This is the lower fixed contact and busbar connection of one pole in a 1250 A, 400 V switch. Measure x from the pole's centre and v downward from the moving contacts' centre line, in mm.

- Two pairs of copper bars, 12 wide with a flat land 4 wide, grip it from both faces. Closed, they stand at x = -26 and +26 and reach v = 35. Each presses with 84 N.
- They slide 24 toward +x to open. Once off, the left pair closes to 6.9 apart and the right pair to 6.4. The right pair must part last. Leave 8 of air at each open gap.
- The housing's seat is 80.6 wide and 7.9 deep, from v = 44 to 70, with M6 inserts at x = ±20, v = 57.
- A link bar bolts on with M8 at x = ±18, v = 84.
- An 80 wide busbar bolts to the front face with M12 at x = ±20, v = 118 and 153.
- Dry indoor air; 12,000 a year.

At 12,000 a year a blanking die pays, so pad and contact are one stamping in 7.94 mm copper strip, which fills the seat. No joint between the two then has to carry the 1250 A.

Two fingers, x = -40 to -19 and 13 to 33, reach up to v = 27 and give the bars 8 mm of overlap. With the contacts open, the gaps are 11 mm beside each pair's own finger and 9 mm from the left pair to the right finger.

Ramps are milled on both faces of each finger's right edge. They thin it to 5.6 mm on the left and 6.3 mm on the right, less than the gaps of the waiting bars, so these ride on without butting. The left ramp is 5 mm long and the right 3.5, so the left pair parts after about 6.3 mm of travel and the right after 8.9.

The pad is 80 mm wide, with 16 mm holes that let the M12 bolts float. Crossed grooves, 0.4 mm deep, bite through the busbar's oxide. The whole piece is silvered.

The part in CadQuery (millimetres):

```python
"""Load terminal. y runs up from the moving contacts' centre line, so y = -v; the back face is at z = 0 and the busbar's at z = 7.94."""

import cadquery as cq

COPPER = 7.94  # 5/16 in strip for pads of 8
CLEAR = {3: 3.4, 4: 4.5, 5: 5.5, 6: 6.6, 8: 9, 10: 11}
PAD_WIDTH, PAD_END, PAD_CORNER = 80, 166, 4
PAD_HOLE, PAD_HOLE_EDGE = 16, 13  # M12 bolts float enough in them for an 80 mm bar that is drilled 40 x 40
PAD_HOLES_ACROSS, PAD_HOLES_ALONG = 40, 35
PAD_HOLES_V = PAD_END - PAD_HOLE_EDGE - PAD_HOLES_ALONG / 2
KNURL_PITCH, KNURL_DEPTH = 3, 0.4  # cut with a vee tool rather than coined
KNURL_LINES_ALONG, KNURL_LINES_ACROSS = 26, 23
KNURL_V = PAD_END - (KNURL_LINES_ACROSS - 0.5) * KNURL_PITCH
FINGERS, FINGER_TIP, FINGER_ROOT, FINGER_SHOULDER = [(-PAD_WIDTH / 2, -19), (13, 33)], 27, 44, 39
RAMPS, RAMP_SLOPE, RAMP_V = (5, 3.5), 0.23, 37
CLAMP_V, CLAMP_X = 57, 20  # the row of M6 screws into the housing's inserts
LINK_V = 84
LINK_BOLT_X = 18
SIDES = (1, -1)


def terminal_corners(side):
    """The fingers' corners, then the pad's chamfered end."""
    (a, b), (c, d) = FINGERS
    edge = PAD_WIDTH / 2
    corners = [(a, FINGER_TIP), (b, FINGER_TIP), (b, FINGER_ROOT), (c, FINGER_ROOT), (c, FINGER_TIP), (d, FINGER_TIP),
               (d, FINGER_SHOULDER), (edge, FINGER_SHOULDER + edge - d),
               (edge, PAD_END - PAD_CORNER), (edge - PAD_CORNER, PAD_END), (PAD_CORNER - edge, PAD_END), (-edge, PAD_END - PAD_CORNER)]
    return [(x, side * v) for x, v in corners]


def ramp(edge, run, past):
    """A finger's ramp as x and depth under its face, drawn on so far past both ends."""
    return (edge - run - past, -past * RAMP_SLOPE), (edge + past, (run + past) * RAMP_SLOPE)


side = -1

part = (
    cq.Workplane("XY")
    .polyline(terminal_corners(side)).close()
    .extrude(COPPER)
    .edges("|Z").filter(lambda e: abs(e.Center().y) < CLAMP_V)
    .fillet(COPPER / 2)
)

pad_holes = (
    cq.Workplane("XY", origin=(0, side * PAD_HOLES_V, 0))
    .rarray(PAD_HOLES_ACROSS, PAD_HOLES_ALONG, 2, 2).circle(PAD_HOLE / 2)
    .extrude(COPPER)
)
clamp_holes = (
    cq.Workplane("XY")
    .pushPoints([(s * CLAMP_X, side * CLAMP_V) for s in SIDES]).circle(CLEAR[6] / 2)
    .extrude(COPPER)
)
link_holes = (
    cq.Workplane("XY")
    .pushPoints([(s * LINK_BOLT_X, side * LINK_V) for s in SIDES]).circle(CLEAR[8] / 2)
    .extrude(COPPER)
)
part = part.cut(pad_holes).cut(clamp_holes).cut(link_holes)

ramps = cq.Workplane("XZ")
for (_, edge), run in zip(FINGERS, RAMPS):
    crest, foot = ramp(edge, run, 1)
    for s in SIDES:
        ramps = ramps.polyline(
            [(x, COPPER / 2 + s * (COPPER / 2 - deep)) for x, deep in (crest, foot, (foot[0], crest[1]))]
        ).close()
part = part.cut(ramps.extrude(RAMP_V, both=True))

# Crossed vee grooves bite through the busbar's oxide
groove = [(0, -KNURL_DEPTH), (2 * KNURL_DEPTH, KNURL_DEPTH), (-2 * KNURL_DEPTH, KNURL_DEPTH), (0, -KNURL_DEPTH)]
grooves_along = (
    cq.Workplane("XZ", origin=(0, side * KNURL_V, COPPER))
    .placeSketch(cq.Sketch().rarray(KNURL_PITCH, 1, KNURL_LINES_ALONG, 1).polygon(groove))
    .extrude(PAD_END - KNURL_V)
)
grooves_across = (
    cq.Workplane("YZ", origin=(0, 0, COPPER))
    .placeSketch(
        cq.Sketch()
        .push([(side * (KNURL_V + k * KNURL_PITCH), 0) for k in range(KNURL_LINES_ACROSS)])
        .polygon(groove)
    )
    .extrude(PAD_WIDTH / 2, both=True)
)

result = part.cut(grooves_along).cut(grooves_across)
```
